- One axle for seven places in each hoist: five rope sheaves, the pivot of a lock lever and the pivot of a lock jaw. That makes 420,000 a year.
- In every place it spans two steel cheeks, 2 mm thick, 20 mm apart outside and 16 mm inside.
- Holes: 6.3 mm in the near cheek, 5.3 mm in the far one.
- The cheeks must keep their distance when it is set, since a sheave with a 15 mm hub or a lever 15.2 mm wide turns between them.
- Sheave bore: 6.25 mm at its narrowest.
- Sheave load about 150 N when hauling, perhaps 570 N in a snatch. At the jaw, perhaps 1,900 N in a snatch, shared by two lever sides centred 6.6 mm either side of the middle.
- Set on a small riveting press; damp garage, never oiled.

Setting a plain rivet would squeeze the cheeks onto whatever turns between them. This one has a shoulder: the 6 mm shank ends 18 mm from the head, at the far cheek's inner face, and only a 5 mm tail passes through. The tail is hollow, with a 0.75 mm wall, and rolls over the outside of the cheek against that shoulder. A small press can do it.

The head is 9.5 mm across and 2 mm high, with a dimple.

A snatch sets the strength. At the jaw each lever side takes 950 N, 2.4 mm from the middle of its cheek: 2,280 N mm on a 6 mm shank is about 107 MPa. A sheave's 570 N at mid-span gives 2,565 N mm, or about 121 MPa.

Soft C10C wire suits both the cold heading and the rolled tail. Zinc plating protects it, and takes little of the 0.25 mm of play in a sheave's bore.

The model, in OpenSCAD:

```openscad
// Axle rivet. As set: the head stands on z = 0, and the hollow tail is rolled over the far cheek, against the shoulder.

$fn = 96;
eps = 0.01;

HOUSING_OUT = 20;
HOUSING_T = 2;
AXLE_D = 6;
AXLE_TAIL = 5;
AXLE_HEAD = 9.5;
HEAD_H = 2;
DIMPLE_D = 2.5;
DIMPLE_H = 0.8;
TAIL_WALL = 0.75;
CLINCH_H = 1;
CLINCH_OVER = 1.2;

rim = [AXLE_HEAD / 2, HEAD_H / 4];
tail = AXLE_TAIL / 2;
shoulder = HOUSING_T - HOUSING_OUT;
grip = HOUSING_OUT;
bore = tail - TAIL_WALL;
lip = tail + CLINCH_OVER;

// The domed head is a sphere centred on the axis
dome_h = HEAD_H - rim[1];
dome_r = (pow(rim[0], 2) + pow(dome_h, 2)) / (2 * dome_h);

// The rolled lip is an arc from lip to bore, CLINCH_H deep
clinch_r = (pow((lip - bore) / 2, 2) + pow(CLINCH_H, 2)) / (2 * CLINCH_H);
clinch_a = asin((CLINCH_H - clinch_r) / clinch_r);

function arc(centre, r, from, to) =
    let (n = ceil($fn * abs(to - from) / 360))
    [for (i = [0 : n])
        let (a = from + (to - from) * i / n)
        centre + r * [cos(a), sin(a)]];

module rivet() {
    rotate_extrude()
        polygon(concat(
            [
                [AXLE_HEAD / 2, 0],
                [AXLE_D / 2, 0],
                [AXLE_D / 2, shoulder],
                [tail, shoulder],
                [tail, -grip]
            ],
            arc([(lip + bore) / 2, clinch_r - grip - CLINCH_H], clinch_r, clinch_a, -180 - clinch_a),
            [[0, bore / 2 - grip]],
            arc([0, HEAD_H - dome_r], dome_r, 90, acos(rim[0] / dome_r))
        ));
}

module dimple() {
    translate([0, 0, HEAD_H - DIMPLE_H])
        cylinder(d = DIMPLE_D, h = DIMPLE_H + eps);
}

difference() {
    rivet();
    dimple();
}
```
